A propeller with two folding blades needs its fork closed from above. Datum: the rotor's axis and the top of the hub's pedestal, on which this part lies.
- The pedestal is 58 x 14, with M4 threads at x = ±24 for countersunk screws.
- Blades turn on hardened 6 mm pins at x = ±40. The pins are pressed into the hub below and stand 3.3 above the pedestal's top.
- Blade roots are 20 across. On each lies a 15 mm thrust washer and a wave washer, which needs a flat face to push against, level with the pedestal's top.
- At full speed each blade pulls outward with 2.5 kN, halfway between the pin's two supports.
- Blades swing 108 degrees either way; nothing may stand in their path.
- It spins at up to 4550 rpm, outdoors, and must be balanced by its shape.
- 480 a year.

Half of each blade's pull comes up the pin, 1.25 kN, and the two sides pull against each other through the bar. At the screw holes, with the countersinks taken out, about 66 mm² are left: 19 MPa. The pins bear on roughly 6 x 3 mm, 70 MPa. These are low figures, but if this part fails a blade leaves the aircraft, so I take 7075-T6 for its margin. It is milled, tumbled and anodised.

A ridge 14 wide, 94 long and 5.5 high carries the pull. At its ends it spreads into flat pads, 22 wide and 2.5 thick, 105 over all. They cover the blade roots and give the washers their face, and there is no metal below that face for a blade to hit.

The pin sockets are blind, 4 deep and 6.03 across. The pins slide in with their hold in the hub unchanged, and the bar lifts off for a blade change. The screw heads sink flush. Both halves are alike, which balances it.

The model, in CadQuery:

```python
"""Hub bar."""

import cadquery as cq

CLEAR = {3: 3.4, 4: 4.5, 5: 5.5}  # clearance holes
SINK_M4 = 9  # countersink
SIDES = (1, -1)
HUB_W = 14
HUB_END = 22
PIVOT_R = 40
PIVOT_D = 6
PIVOT_SOCKET = PIVOT_D + 0.03
BAR_T, BAR_L, BAR_EDGE, BAR_SCREW, PIVOT_SINK = 5.5, 94, 0.8, 24, 4
BAR_PAD, BAR_PAD_T = (20.5, 52.5), 2.5  # the wide ends that cover the blades' roots


def four_ways(x, y):
    def at_corner(edge):
        c = edge.Center()
        return abs(abs(c.x) - x) < 0.01 and abs(abs(c.y) - y) < 0.01

    return at_corner


pads = (
    cq.Workplane("XY")
    .slot2D(2 * BAR_PAD[1], HUB_END)
    .extrude(BAR_PAD_T)
    .cut(cq.Workplane("XY").rect(2 * BAR_PAD[0], 2 * HUB_END).extrude(BAR_PAD_T))
    .union(cq.Workplane("XY").rect(2 * BAR_SCREW, HUB_W).extrude(BAR_PAD_T))
    .edges("|Z")
    .filter(four_ways(BAR_PAD[0], HUB_END / 2))
    .fillet(2)
    .edges("|Z")
    .filter(four_ways(BAR_PAD[0], HUB_W / 2))
    .fillet(1.6)
)

bar = (
    cq.Workplane("XY")
    .slot2D(BAR_L, HUB_W)
    .extrude(BAR_T)
    .faces(">Z")
    .edges()
    .chamfer(BAR_EDGE)
    .union(pads)
    .faces(">Z")
    .workplane(origin=(0, 0, BAR_T))
    .pushPoints([(s * BAR_SCREW, 0) for s in SIDES])
    .cskHole(CLEAR[4], SINK_M4, 90)
    .faces("<Z")
    .workplane(origin=(0, 0, 0))
    .pushPoints([(s * PIVOT_R, 0) for s in SIDES])
    .cskHole(PIVOT_SOCKET, PIVOT_D + 0.6, 90, depth=PIVOT_SINK)
)

result = bar
```
